In a mixer's gearbox a pinion of 17 teeth, module 1.5 and 20° pressure angle, drives this wheel, which passes up to 17 Nm to a mitre gear on the main shaft, 63 mm from the pinion's axis. Heights are from the floor of the gearbox: the pinion's teeth reach from 0.5 to 12 mm, and the mitre gear offers a hub 25 mm across up to a shoulder at 6.4 mm, in which two opposite slots, 3.1 mm wide, lie 15.5 mm from the axis. A second mitre gear turns overhead, down to 7.7 mm and within 26 mm of the axis, and a fixed spigot crosses the rim at 12.5 mm. It runs in grease at up to 185 rpm, and 4,000 are needed a year.

Centre distance and module settle the teeth: 2 × 63 / 1.5 − 17 = 67. At 17 Nm they carry 17 / 0.05025 = 340 N, which over a face of 10 mm is about 50 MPa at the root. Case-hardened 16MnCr5 is chosen for wear, not for strength. The blank is turned, then toothed and hardened. The bore is ground to size last, true to the teeth, as hardening can distort it by as much as the 0.03 mm of its press fit.

A plain disc 10 mm thick would strike the gear overhead. So the wheel is dished from above: the web is 5.4 mm thick, its top level with the mitre gear's shoulder and 1.3 mm below the moving teeth. The dish runs out to 88 mm across, which also saves weight.

The bore of 24.97 mm is a press fit on the 25 mm hub and centres the wheel. Two 3 mm holes, 15.5 mm out, take pins that reach into the slots. Each pin carries 17 / 0.0155 / 2 = 550 N, or 78 MPa in shear, so the drive doesn't depend on the press fit.

The part in CadQuery (millimetres):

```python
"""Gear wheel. z = 0 is its underside, which runs 1 mm above the gearbox's floor.

PLATFORM_Z (that floor) and HUB_Z (the axis of the mitre gear overhead) are heights in the whole mixer.
"""

import cadquery as cq
from math import acos, cos, degrees, radians, sin, tan

MODULE = 1.5
WHEEL_T = 67
BACKLASH = 0.12
MITRE_BACK = 22.6
MITRE_HUB = 25
GEAR_W = 10
PLATFORM_Z = 314
HUB_Z = 343
SIDES = (1, -1)


def polar(r, angle):
    return r * cos(radians(angle)), r * sin(radians(angle))


def tooth_flank(teeth, radii, backlash, module=MODULE):
    """(radius, half angle of the tooth) along an involute of 20 degrees."""
    pitch = module * teeth / 2
    involute = lambda r: degrees(tan(a := acos(min(pitch * cos(radians(20)) / r, 1))) - a)
    return [(r, 90 / teeth - degrees(backlash / 2 / pitch) + involute(pitch) - involute(r)) for r in radii]


def gear_flank(teeth):
    pitch = MODULE * teeth / 2
    (root, _), *flank = tooth_flank(teeth, [pitch + MODULE * k for k in (-1.25, -0.95, -0.5, 0, 0.5, 1)], BACKLASH)
    return [(root, flank[0][1] + degrees(0.35 / root)), *flank]


def gear_outline(teeth):
    flank = gear_flank(teeth)
    gear = cq.Workplane("XY")
    for k in range(teeth):
        up, down = ([polar(r, 360 * k / teeth + s * half) for r, half in flank] for s in (-1, 1))
        gear = gear.lineTo(*up[0]) if k else gear.moveTo(*up[0])
        gear = (
            gear.lineTo(*up[1])
            .spline(up[2:], includeCurrent=True)
            .lineTo(*down[-1])
            .spline(down[-2:0:-1], includeCurrent=True)
            .lineTo(*down[0])
        )
    return gear.close()


def tip_d(teeth):
    return MODULE * (teeth + 2)


WHEEL_Z, WHEEL_BORE, WHEEL_RIM = PLATFORM_Z + 1, MITRE_HUB - 0.03, 44  # pressed and pinned on the hub of the driving mitre gear, and dished under the driven one
WHEEL_WEB = round(HUB_Z - MITRE_BACK - WHEEL_Z, 1)
WHEEL_EDGE = tip_d(WHEEL_T) / 2 - 0.3  # where the chamfers of the teeth begin
WHEEL = [
    (WHEEL_BORE / 2, 0),
    (WHEEL_EDGE, 0),
    (WHEEL_EDGE + 1, 1),  # the chamfers run on past the tips of the teeth
    (WHEEL_EDGE + 1, GEAR_W - 1),
    (WHEEL_EDGE, GEAR_W),
    (WHEEL_RIM, GEAR_W),
    (WHEEL_RIM, WHEEL_WEB),
    (WHEEL_BORE / 2, WHEEL_WEB),
]
WHEEL_PINS = [(0, s * (MITRE_HUB / 2 + 3)) for s in SIDES]

blank = cq.Workplane("XZ").polyline(WHEEL).close().revolve(360, (0, 0, 0), (0, 1, 0))
pins = cq.Workplane("XY").pushPoints(WHEEL_PINS).circle(3 / 2).extrude(7)

result = gear_outline(WHEEL_T).extrude(GEAR_W).intersect(blank).cut(pins)
```
